Behind the drive sprocket of a rubber track, the track frame needs a closing piece that keeps its two sides square.

- The sides are 10 mm plates with outer faces 210 mm apart. They end at y = 1900 mm and stand from z = 90 to 350 above the ground.
- The plate that carries the travel motor lies against the outer face of one side and runs on past the frame's end. It is to be joined to this part as well.
- The sprocket's teeth come as near as y = 1926.
- The last track roller's top is at z = 182.
- Shock load: 13 kN upward at the sprocket, 111 mm sideways from the motor's plate, which twists the frame with 1.4 kN m.
- Gravel gets into the frame and must be able to leave.
- Needed: 60 a year.

The twist acts in the plane of this piece, so a flat plate standing across the frame's end is stiff where it counts. It is 210 mm wide, flush with both outer faces, so its edge meets the motor's plate and can be welded to it.

The height is 160 mm, from z = 190 to 350. At 12 mm thick its section modulus in that plane is 12 x 160² / 6 = 51 cm³, and 1.4 kN m gives 28 MPa.

Thickness is also limited by the sprocket: 12 mm leaves 14 mm to the teeth. The lower edge stays 8 mm above the roller's top, and the 100 mm below it are open for gravel to fall out. The plate is laser cut from S355 and has no holes.

The part in FreeCAD (millimetres):

```python
"""Frame end, drawn lying flat: x runs across the frame from its middle, y is the height above the ground (z in the brief), and the thickness along z lies along the brief's y."""

import FreeCAD as App
import Part
from FreeCAD import Vector

PLATE = 12  # the plate's thickness
AXLE_Z = 240
BELT_IN = 178
ROLLER_R = 60
ROLLER_Z = AXLE_Z - BELT_IN + ROLLER_R
FRAME_IN, FRAME_T = 190, 10
FRAME_OUT = FRAME_IN / 2 + FRAME_T
FRAME_Z = (90, 350)

bottom = ROLLER_Z + ROLLER_R + 8
result = Part.makeBox(2 * FRAME_OUT, FRAME_Z[1] - bottom, PLATE, Vector(-FRAME_OUT, bottom, 0))
Part.show(result)
```
